- Role: one of two long members under the deck of a pallet vehicle. Datum: its top face, at mid-length.
- Cross beams, which reach out on both sides of it: two of 120 x 15 mm at 210 mm to each side, two of 90 x 15 mm at 600 mm. Undersides 34 mm below the datum.
- Load, when the lift stalls: 6.25 kN down at each outer beam, held up at the inner ones.
- Deck plate on top: M8 screws at 320 and 540 mm to each side, a 10 mm dowel at 400 mm to one side.
- End covers: at 687 mm, on M8 screws 21 and 47 mm down; a ledge reaches 15 mm in, its top 59 mm down.
- Cables cross at 90 and 460 mm to each side, in grommets for 22 mm holes.
- Depth: to 67 mm.
- 80 a year.

The stalled lift decides the section. The end bends with 6.25 kN x 390 mm = 2.44 kN m, and depth is limited. I take a 20 mm plate of S235 on edge, 62 mm deep.

The beams must pass through. Open notches would cut one edge of the girder, so they get closed windows, 0.4 mm larger than the beams, with 18.6 mm of steel above and 28 mm below. This section still has 11,700 mm³ and sees 208 MPa. That is below the 225 at which 20 mm plate yields, with little to spare, and the deck plate screwed on top helps.

The laser cuts outline and windows, so the beams locate themselves for welding. The cable holes sit at mid-depth, where bending stress is low. The 20 mm thickness also takes M8 threads in the top edge and the ends. The lower corners are cut back 4 mm high to clear the ledges.

The part in FreeCAD (millimetres):

```python
"""Girder."""

import FreeCAD as App
import Part
from FreeCAD import Vector

BODY_TOP = 555
THICK = 15
LIFT = 50
FINGER = 25  # ISO 13854: lowered, carrier and docking sockets leave this much over the top cover
CARRIER_Z = BODY_TOP + FINGER + LIFT
PEG = (250, 210)
PAD = 5
FLOAT_PLATE = 8
FLOAT_Z = CARRIER_Z + THICK + PAD
BEAM_Z = FLOAT_Z + FLOAT_PLATE + PAD
PAD_BEAM = (986, 120)
STEM_BEAM = (840, 90)
GIRDER = (20, 62)
STEM = (370, 600)
DECK_TOP = 705
DECK_PLATE = 8
DECK_UNDER = DECK_TOP - DECK_PLATE
DECK_SCREW_Y, DECK_DOWEL_Y = (-540, -320, 320, 540), -400
FASCIA_Y = 690
FASCIA_Z = (630, 696)
FASCIA = 3
FASCIA_SCREW_Z = (650, 676)
EDGE = 15
EDGE_DROP = 10
LEDGE_Z = FASCIA_Z[0] - EDGE_DROP + EDGE
PITCH = {3: 0.5, 4: 0.7, 5: 0.8, 6: 1, 8: 1.25, 10: 1.5, 12: 1.75, 14: 2, 16: 2, 20: 2.5, 24: 3}
UP = Vector(0, 0, 1)
BACK = Vector(0, 1, 0)
SIDES = (-1, 1)


def drill(places, way, d, depth):
    """Cutters that go down from places on a face that looks along way."""
    return [Part.makeCylinder(d / 2, depth, place, way * -1) for place in places]


def tap(places, way, d, depth):
    """Blind tapped holes, drilled four pitches deeper than their thread."""
    return drill(places, way, d, depth) + drill(places, way, d - PITCH[d], depth + 4 * PITCH[d])


def block(xs, ys, zs):
    return Part.makeBox(abs(xs[1] - xs[0]), abs(ys[1] - ys[0]), abs(zs[1] - zs[0]),
                        Vector(min(xs), min(ys), min(zs)))


GIRDER_Y, GIRDER_HOLE_Y, GIRDER_HOLE_Z = FASCIA_Y - FASCIA, (90, 460), DECK_UNDER - GIRDER[1] / 2


def make_girder():
    """Drawn lying on its side: x runs along it from mid-length, its top face lies on y = 0 and looks to +y, and z runs through its thickness."""
    beam, (width, height) = BEAM_Z + THICK / 2 - DECK_UNDER, GIRDER
    girder = block((-GIRDER_Y, GIRDER_Y), (-height, 0), (-width / 2, width / 2))
    girder = girder.makeFillet(3, [e for e in girder.Edges if abs(e.Length - width) < 1e-6])
    cuts = []
    for s in SIDES:
        for y, breadth in ((PEG[1], PAD_BEAM[1]), (STEM[1], STEM_BEAM[1])):
            cuts.append(block((s * y - breadth / 2 - 0.2, s * y + breadth / 2 + 0.2), (beam - THICK / 2, beam + THICK / 2 + 0.4), (-width, width)))
        cuts += drill([Vector(s * y, GIRDER_HOLE_Z - DECK_UNDER, width / 2) for y in GIRDER_HOLE_Y], UP, 22, width)
        cuts.append(block((s * (GIRDER_Y - EDGE - 1), s * GIRDER_Y), (-height, LEDGE_Z + FASCIA + 1 - DECK_UNDER), (-width, width)))  # clears the fascia's ledge
        cuts += tap([Vector(s * GIRDER_Y, z - DECK_UNDER, 0) for z in FASCIA_SCREW_Z], Vector(s, 0, 0), 8, 15)
    cuts += tap([Vector(y, 0, 0) for y in DECK_SCREW_Y], BACK, 8, 14)
    cuts += drill([Vector(DECK_DOWEL_Y, 0, 0)], BACK, 10, 15)
    for tool in cuts:
        girder = girder.cut(tool)
    return girder.removeSplitter()


result = make_girder()
Part.show(result)
```
